- Closes the back of a tow tractor's mast and carries the charger and plugs; holds the 60 kg battery in place.
- Datum: floor under the rear axle, y left, z up (mm). Rear face at x = -208.
- Fits between two mast sides 302 apart, from the tub's top at z = 356 up into a hood. The hood's inside is flat at z = 1,281 and slopes down to the sides.
- M5 screws: charger at y = -65 and 105, z = 827 and 947; mains inlet at y = -118, z = 867 and 903; battery socket at y = -97, z = 757 and 793; earth at y = -136, z = 812.
- M8 battery screws: y = ±100, z = 560.
- Four M8 backrest screws, their heads seated 66 mm ahead of the rear face at y = ±70, z = 1,040 and 1,200, are reached from behind.
- Braking pulls the battery forward with 190 N.
- Damp air. 60 a year.

This is a flat 6 mm plate of S235, laser cut with all its holes and welded in as the rear wall of the mast. A flat plate needs no bending, and one cutting program places every unit it carries.

It is 302 mm wide and 925 mm tall. The upper corners follow the hood and are rounded by 5 mm, so they clear the hood's inside bends. Each battery screw takes 95 N at 51 mm from the mast side; on a strip 100 mm wide that is 8 MPa.

Nine 5.5 mm holes take the M5 screws and two 9 mm holes the battery's. Four 18 mm holes lie in line with the backrest screws. An M8 cap screw has a 13 mm head, so both screw and key pass through and the backrest can be changed without opening the mast. The earth point is masked from the coating to keep bare contact.

The part in FreeCAD (millimetres):

```python
"""Mast back."""

import FreeCAD as App
import Part
from FreeCAD import Vector

UP = Vector(0, 0, 1)
FORE = Vector(1, 0, 0)
SIDES = (1, -1)  # left, right
CLEAR = {3: 3.4, 4: 4.5, 5: 5.5, 6: 6.6, 8: 9, 10: 11, 12: 13.5}  # clearance holes, ISO 273
BEND = {0.8: 4, 2: 2, 3: 4, 4: 4, 6: 8, 8: 10}  # inside radius for each thickness
wall_t = 4
back_t = 6
edge_break = 0.3
tail_x = -208
deck_z = 360
box_y, hood_z, shoulder_z, mast_z, mast_top_y = 155, 1150, 1190, 1285, 85
charger_at = (20, 887)
inlet_at, socket_at = (-118, 885), (-97, 775)
earth_at = (-136, 812)


def moved(place, spots):
    return [(place[0] + y, place[1] + z) for y, z in spots]


def inset(line, gap):
    """The line moved by gap to its right-hand side."""
    ways = [(Vector(*b) - Vector(*a)).normalize().cross(UP) for a, b in zip(line, line[1:])]
    points = [Vector(*p) + (a + b) * (gap / (1 + a.dot(b))) for p, a, b in zip(line, ways[:1] + ways, ways + ways[-1:])]
    return [(p.x, p.y) for p in points]


# Places on the back, as (y, z)
pad_screws = [(s * 70, z) for z in (1040, 1200) for s in SIDES]
battery_screws = [(s * 100, 560) for s in SIDES]
charger_holes = [(s * 85, rise) for s in SIDES for rise in (-60, 60)]
plug_holes = [(0, rise) for rise in (-18, 18)]
mast_screws = moved(charger_at, charger_holes) + moved(inlet_at, plug_holes) + moved(socket_at, plug_holes)


def holes(spots, d, depth):
    return [Part.makeCylinder(d / 2, depth, Vector(tail_x, y, z), FORE) for y, z in spots]


def mirrored(half):
    """A whole outline from its half on the positive side of the first coordinate."""
    return half + [(-u, v) for u, v in half[::-1]]


hood_line = mirrored([(box_y, hood_z), (box_y, shoulder_z), (mast_top_y, mast_z)])


def mast_plate(x, t, bottom):
    """A plate that fills the mast from bottom up to the hood."""
    line = inset(hood_line, -wall_t)
    outline = [(line[0][0], bottom), *line[1:-1], (line[-1][0], bottom)]
    points = [Vector(x, y, z) for y, z in outline]
    plate = Part.Face(Part.makePolygon(points + points[:1])).extrude(FORE * t)
    corners = [e for e in plate.Edges if e.BoundBox.XLength > t / 2 and e.CenterOfMass.z > hood_z]
    return plate.makeFillet(BEND[wall_t] + 1, corners)


def make_mast_back_blank():
    back = mast_plate(tail_x, back_t, deck_z - wall_t)
    drills = holes(mast_screws + [earth_at], CLEAR[5], back_t)
    drills += holes(battery_screws, CLEAR[8], back_t)
    drills += holes(pad_screws, 18, back_t)  # for the key
    return back.cut(drills)


blank = make_mast_back_blank()

# The outer rim of both broad faces, without the holes
rim = [e for e in blank.Edges if e.BoundBox.XLength < 0.01 and not e.isClosed()]
result = blank.makeChamfer(edge_break, rim)
Part.show(result)
```
